Twenty thousand hubs a year are needed to carry an encoder's glass disc on a motor shaft turning at up to 3000 r/min. The datum is a shoulder on the shaft; from it a 5.99 h6 stub runs 13 mm, with an M3 thread in its end and a 2.5 mm cross pin centred at 3, which stands out on one side only, reaching 5 from the axis. Two ball bearings, 10 x 19 x 5, with a 1 mm wave washer between their outer rings, fill 7.15 to 18.15, and a circlip holds them from the front. The disc, bore 16.2 and 1 mm thick, lies with its front face at 20.15; light passes it between radii 13.5 and 18.5. A ring magnet, 12 x 6 x 2, ends at 21.95; a sensor behind it reads its field, and the M3 screw must pass through it.

A journal out of line with the bore would wobble, so both are turned in one chucking; the journal is then ground with the hub on a mandrel in its bore, which keeps the two in line. 303 cuts freely and is hardly magnetic, so it doesn't draw the ring magnet's field away from the sensor.

The journal is 10.005 mm for a light press fit. It leaves a 2 mm wall round the stub, and 1.8 mm under the circlip's groove. A 12.6 mm shoulder stops the rear bearing at its inner ring.

A flange 24 mm across carries the disc and stays clear of the light. The 16 mm nose leaves the disc 0.1 mm all round, so its tracks can be centred before bonding.

The bore is 13.5 mm deep, so the hub meets the shaft's shoulder before the stub bottoms. The M3 head pulls on a 3 mm web, in a pocket under the magnet. A 2.55 mm slot in the front end takes the cross pin and sets the angle.

The model, in build123d:

```python
"""Encoder hub. Origin: its front end, on the shaft's shoulder, with z toward the disc.

Depths, SPINDLE_FROM and SPINDLE_TO are measured from the motor's mounting face, 105 ahead of that shoulder.
"""

from build123d import *

BREAK = 0.3
CLEARANCE = {3: 3.4, 4: 4.5, 5: 5.5}
FRAME_DEPTH = 21
FRAME_L = 49
REAR_DEPTH = FRAME_DEPTH + FRAME_L
REAR_L = 38.5  # length of the motor's rear bracket
MAGNET_GLUE = 0.05
TAIL_DEPTH = 105
STUB_D, STUB_DEPTH = 6, 118
DOWEL_D = 2.5
DOWEL_PLAY = 0.05
DRIVE_PIN_DEPTH = 108  # the middle of the cross pin
ENCODER_DEPTH = REAR_DEPTH + REAR_L
STAND_H = 4
LEAF_T = 0.4
POST_H = 15
SPINDLE_D = 10
SPINDLE_W = 5
SPINDLE_TIGHT = 0.005
SPINDLE_WAVE_H = 1
SPINDLE_CLIP_GROOVE = 9.6
SPINDLE_CLIP_SLOT = 1.1
OPTICAL_GAP = 0.25
DISC_T = 1
HUB_D, HUB_FLANGE_D, HUB_FLANGE_T, HUB_SHOULDER_D, HUB_SHOULDER, HUB_WEB, HUB_NOSE, HUB_END_PLAY = 16, 24, 1.5, 12.6, 0.5, 3, 1.8, 0.5
TURN_MAGNET_OD = 12
TURN_MAGNET_T = 2
ARRAY_T = 1
MASK_T = 0.5
LEAF_DEPTH = ENCODER_DEPTH + STAND_H
FEET_DEPTH = LEAF_DEPTH + LEAF_T
BOARD_DEPTH = FEET_DEPTH + POST_H
DISC_DEPTH = BOARD_DEPTH - ARRAY_T - MASK_T - OPTICAL_GAP - DISC_T
SPINDLE_TO = DISC_DEPTH - HUB_FLANGE_T - HUB_SHOULDER
SPINDLE_FROM = SPINDLE_TO - 2 * SPINDLE_W - SPINDLE_WAVE_H


def section(points):
    """A half section to revolve about z, from corners (r, z) or (r, z, fillet)."""
    corners = [p for k, p in enumerate(points) if p[:2] != points[k - 1][:2]]
    with BuildSketch() as half:
        with BuildLine():
            Polyline(*[p[:2] for p in corners], close=True)
        make_face()
        for r, z, radius in (p for p in corners if len(p) == 3):
            fillet(half.vertices().sort_by_distance((r, z, 0))[0], radius)
    return Plane.XZ * half.sketch


HUB_SEAT = DISC_DEPTH - TAIL_DEPTH
HUB_L = HUB_SEAT + HUB_NOSE
HUB_BORE_L = STUB_DEPTH - TAIL_DEPTH + HUB_END_PLAY
HUB_JOURNAL_R, HUB_JOURNAL_L = (SPINDLE_D + SPINDLE_TIGHT) / 2, SPINDLE_TO - TAIL_DEPTH
HUB_SLOT_W, HUB_SLOT_TO = DOWEL_D + DOWEL_PLAY, DRIVE_PIN_DEPTH - TAIL_DEPTH + BREAK
HUB_FRONT = [
    (HUB_JOURNAL_R - BREAK, 0), (HUB_JOURNAL_R, BREAK), (HUB_JOURNAL_R, HUB_JOURNAL_L), (HUB_SHOULDER_D / 2, HUB_JOURNAL_L), (HUB_SHOULDER_D / 2, HUB_SEAT - HUB_FLANGE_T),
    (HUB_FLANGE_D / 2, HUB_SEAT - HUB_FLANGE_T), (HUB_FLANGE_D / 2, HUB_SEAT),
]
HUB_BACK = [(HUB_D / 2 - BREAK, HUB_L), (HUB_D / 2, HUB_L - BREAK), (HUB_D / 2, HUB_SEAT), HUB_FRONT[-1]]
HUB_BORE = [(STUB_D / 2 + BREAK, 0), (STUB_D / 2, BREAK), (STUB_D / 2, HUB_BORE_L), (CLEARANCE[3] / 2, HUB_BORE_L)]
HUB_POCKET = [
    (TURN_MAGNET_OD / 2 + MAGNET_GLUE, HUB_L), (TURN_MAGNET_OD / 2 + MAGNET_GLUE, HUB_L - TURN_MAGNET_T), (3.25, HUB_L - TURN_MAGNET_T),
    (3.25, HUB_BORE_L + HUB_WEB), (CLEARANCE[3] / 2, HUB_BORE_L + HUB_WEB),
]
HUB_GROOVES = [(SPINDLE_CLIP_GROOVE, SPINDLE_FROM - TAIL_DEPTH, SPINDLE_CLIP_SLOT), (SPINDLE_CLIP_GROOVE, HUB_JOURNAL_L, SPINDLE_CLIP_SLOT)]

with BuildPart() as hub:
    revolve(section(HUB_FRONT + HUB_BACK[::-1] + HUB_POCKET + HUB_BORE[::-1]), Axis.Z)
    for root, rear, width in HUB_GROOVES:
        revolve(section([(root / 2, rear), (SPINDLE_D, rear), (SPINDLE_D, rear - width), (root / 2, rear - width)]), Axis.Z, mode=Mode.SUBTRACT)
    with BuildSketch(Plane.XZ):  # for the drive pin
        SlotCenterPoint((0, 0), (0, HUB_SLOT_TO), HUB_SLOT_W)
    extrude(amount=-SPINDLE_D, mode=Mode.SUBTRACT)

result = hub.part
```
